This part stands across a dry 256 mm bore and carries an inverter's battery, boards and capacitors. The bore's radius shrinks 0.35 mm at depth. Coordinates (x, w) in mm from the bore's axis, w up, x to the right as one looks at the front face.

Rear face:
- capacitors (±54, 60), M12 studs 16 long, nuts 10.8 high;
- M8 screws to a hot heat sink (±58, -96), rails (±113, 0) and a ramp (0, 45 and 75), which pushes down with 1 kN.

Front face:
- battery 76 × 38, corner radius 9, at (0, -71), on a foam pad 4 thick, squeezed to 2.9; strap screws M4 (±53, -71);
- M3 standoffs (±59, 3), (±39, 69).

Passing through:
- braids, x -86 to 0, w -38 to -8, and x 44 to 84, w -50 to -20;
- leads (10, 16), (±20, 92);
- M8 wedge screw, x 0, w 104 to 106;
- grease gun (0, -108). Grease is watched at the rim, at 210 and 330 degrees.

Keep the battery cool. Two a year.

The plate joins a hot heat sink to a battery, so it is phenolic laminate, which conducts little heat and no current. It is milled from sheet of its own thickness, and its holes are drilled.

The disc is 252 mm across, 2 mm clear of the bore all round, so the sea can shrink the bore without loading it.

The capacitors settle the depth of the seats. Their studs are 16 mm long and the nuts 10.8 mm high, so at most 5.2 mm may lie between. The 12 mm plate is sunk 7 mm at each nut, which leaves 5 mm. The battery's pocket has the same depth, with 0.4 mm of play all round. On its squeezed pad the battery sits 4.1 mm deep, so 2.9 mm of foam and 5 mm of laminate part it from the sink.

Two windows pass the braids with 4 to 5 mm to spare, and three small ones pass the leads. The wedge screw gets an 11 mm hole for its 2 mm drop, and the grease gun 18 mm. Two notches of 12 mm radius in the rim show the grease. Threads for M3 and M4 go right through.

The model, in CadQuery:

```python
"""Chassis plate. Laminate, which keeps the sink's heat from battery and boards."""

import math
import cadquery as cq

FEED_AT = (0, -108)
NOZZLE_HOLE = 18
SIGHT_NOTCHES, SIGHT_R = (210, 330), 12  # through these notches in the chassis plate the grease is seen to come out
SINK_SCREWS = ((-58, -96), (58, -96))
RETURN_X = 64
CAN_AT = ((-54, 60), (54, 60))
PLATE_T, PLATE_R = 12, 126
MIDDLE_LANE = 16
UPPER_LANE = 92
PLATE_WINDOWS = ((-43, -23, 96, 38), (RETURN_X, -35, 48, 38), (10, MIDDLE_LANE, 26, 16), (-20, UPPER_LANE, 18, 18), (20, UPPER_LANE, 18, 18))  # for the braids and the leads
TIE_AT = ((-113, 0), (113, 0))
RAMP_SCREWS = (45, 75)
WEDGE_SCREW = 106
BOARD_AT = 36
BOARD_HOLES = [(-59, -33), (-39, 33), (59, -33), (39, 33)]
PACK_L = 76
PACK_W = 38
PACK_R = 9
PACK_AT = -71
PACK_SEAT = 7
PACK_PLAY = 0.4
STRAP_HOLE = 53
CLEAR = {3: 3.4, 4: 4.5, 5: 5.5, 6: 6.6, 8: 9, 10: 11, 12: 13.5, 16: 17}


def sin(degrees):
    return math.sin(math.radians(degrees))


def cos(degrees):
    return math.cos(math.radians(degrees))


def polar(radius, degrees):
    return radius * cos(degrees), radius * sin(degrees)


CAN_NUT_SEAT = 28
STACK_AT = [(x, BOARD_AT + y) for x, y in BOARD_HOLES]
STRAP_SCREWS = [(x, PACK_AT) for x in (-STRAP_HOLE, STRAP_HOLE)]
CHASSIS_SCREWS = [*SINK_SCREWS, *[(0, w) for w in RAMP_SCREWS], *TIE_AT]
WEDGE_HOLE = (0, WEDGE_SCREW - 1, 11)  # room for the slack wedge to drop 2 mm
PLATE_HOLES = [*[(*at, CLEAR[12]) for at in CAN_AT], *[(*at, CLEAR[8]) for at in CHASSIS_SCREWS], WEDGE_HOLE, (*FEED_AT, NOZZLE_HOLE)]
PLATE_TAPS = [*[(*at, 3) for at in STACK_AT], *[(*at, 4) for at in STRAP_SCREWS]]

chassis = (
    cq.Workplane("XY")
    .circle(PLATE_R)
    .extrude(PLATE_T)
    .pushPoints([polar(PLATE_R, angle) for angle in SIGHT_NOTCHES])
    .circle(SIGHT_R)
    .cutThruAll()
)
for x, w, width, height in PLATE_WINDOWS:
    window = cq.Workplane("XY").center(x, w).rect(width, height).extrude(PLATE_T).edges("|Z").fillet(6)
    chassis = chassis.cut(window)
for x, w, diameter in PLATE_HOLES + PLATE_TAPS:
    chassis = chassis.cut(cq.Workplane("XY").center(x, w).circle(diameter / 2).extrude(PLATE_T))

pack_seat = (
    cq.Workplane("XY", origin=(0, PACK_AT, PLATE_T))
    .rect(PACK_L + 2 * PACK_PLAY, PACK_W + 2 * PACK_PLAY)
    .extrude(-PACK_SEAT)
    .edges("|Z")
    .fillet(PACK_R)
)
can_seats = (
    cq.Workplane("XY", origin=(0, 0, PLATE_T))
    .pushPoints(CAN_AT)
    .circle(CAN_NUT_SEAT / 2)
    .extrude(-PACK_SEAT)
)

result = chassis.cut(pack_seat).cut(can_seats)
```
